The casters of our driverless carrier are shorter than the gap under its chassis plate. This part fills the difference at one end of the vehicle and carries two casters.

Take the casters' mounting face as zero height, with y across the vehicle from its centreline. The chassis plate's flat underside is 70 mm above. Each caster has a top plate 70 mm along the vehicle by 104 across, centred at y = ±180, with four holes for M8 screws on 48 x 84 mm. A floor-sensor hanger fixes to its front or back with two M5 screws, at y = ±15 and 37 mm up.

With the vehicle about to tip, one caster carries 1,030 N. There is room for 130 mm along the vehicle and 490 across. Dry indoor floors. We need 200 a year.

A channel with its open side up does this in one piece: the web takes the casters and the two legs are welded to the chassis plate. It is laser-cut from 8 mm S235, bent twice, and coated with the welded chassis.

The caster plate sets the width. With a 10 mm inside radius, each bend takes 18 mm of the outer face, so 110 mm leaves a flat of 74 for the 70 mm plate. The length of 464 mm ends level with the outer edges of the caster plates.

As a beam 94 mm long between the legs, the web sees 1,030 x 94/4 = 24 N m. Over the 104 mm of one caster plate that is about 22 MPa before the holes are counted. The 8 mm also gives the M8 screws a full diameter of thread, with no nuts inside the closed channel.

The M5 holes go through both legs, so a hanger fits on either side and both bridges are alike.

The part in CadQuery (millimetres):

```python
"""Caster bridge."""

import cadquery as cq

PLATE_Z = 175
CASTER_Y = 180
CASTER_H = 105
CASTER_PITCH = (48, 84)
BRIDGE_W, BRIDGE_L, BRIDGE_T, BRIDGE_R = 110, 464, 8, 10
HANGER_SCREW_Z = 142
HANGER_PITCH = 30


def grid(x, y):
    return [(i * x / 2, j * y / 2) for i in (-1, 1) for j in (-1, 1)]


CASTER_HOLES = [(x, s * CASTER_Y + y) for s in (1, -1) for x, y in grid(*CASTER_PITCH)]

h = PLATE_Z - CASTER_H
channel = (
    cq.Workplane("XY", origin=(0, 0, BRIDGE_T))
    .box(BRIDGE_W - 2 * BRIDGE_T, BRIDGE_L, h - BRIDGE_T, centered=(True, True, False))
    .edges("|Y and <Z")
    .fillet(BRIDGE_R)
)
caster_holes = cq.Workplane("XY").pushPoints(CASTER_HOLES).circle(8 / 2).extrude(BRIDGE_T)
hanger_holes = (
    cq.Workplane("YZ")
    .pushPoints([(s * HANGER_PITCH / 2, HANGER_SCREW_Z - CASTER_H) for s in (-1, 1)])
    .circle(5 / 2)
    .extrude(BRIDGE_W, both=True)
)

result = (
    cq.Workplane("XY")
    .box(BRIDGE_W, BRIDGE_L, h, centered=(True, True, False))
    .edges("|Y and <Z")
    .fillet(BRIDGE_R + BRIDGE_T)
    .cut(channel)
    .cut(caster_holes)
    .cut(hanger_holes)
)
```
